- Bearing for one end of a disc-feed roller in a CD drive.
- Shaft: 3 mm stainless steel, about 180 rpm, both directions.
- Support: 0.8 mm steel sheet with a 4.45 mm hole. Distances are from the sheet's inner face.
- Inwards: the end of the roller's rubber, 8.5 mm across, stands at 1.1 mm. It must not rub on the steel, and the disc must touch only the rubber.
- Outwards, at one of the roller's two ends: a retaining clip on the shaft turns at 1.45 mm.
- Load: up to 3 N across the shaft.
- No grease, since it would reach the rubber and the discs. -20 to +70 °C.
- Two per drive, 1,000,000 a year. It has to go in by hand without a tool.

Running dry on stainless steel at low speed suits acetal, moulded in one shot. The pressure is small: 3 N over a 3.12 × 2.0 mm bore is 0.5 MPa.

The shank is 4.4 mm across, so it drops into the 4.45 mm hole by hand. It is 1.1 mm long and stands 0.3 mm out of the sheet. If the shaft drifts, the clip meets plastic and not the steel edge; it normally runs 0.35 mm clear.

On the inside a flange 6 mm across and 0.9 mm thick separates rubber and sheet, with 0.2 mm left for the roller to turn. Being smaller than the 8.5 mm rubber, it never touches the disc. The flange also keeps the bush in place, because the roller's end leaves it nowhere to go. The bore has 0.12 mm of play on the shaft.

The part in CadQuery (millimetres):

```python
"""Roller bush."""

import cadquery as cq

ROD_PLAY = 0.12  # play of a shaft in a moulded bearing
ROLLER_D = 3
BUSH_D = 4.4

bore = (ROLLER_D + ROD_PLAY) / 2

# its flange lies between the steel sheet and the roller's rubber
bush = (
    cq.Workplane("XY")
    .circle(3)
    .circle(bore)
    .extrude(0.9)
    .union(cq.Workplane("XY").circle(BUSH_D / 2).circle(bore).extrude(-1.1))
)

result = bush
```
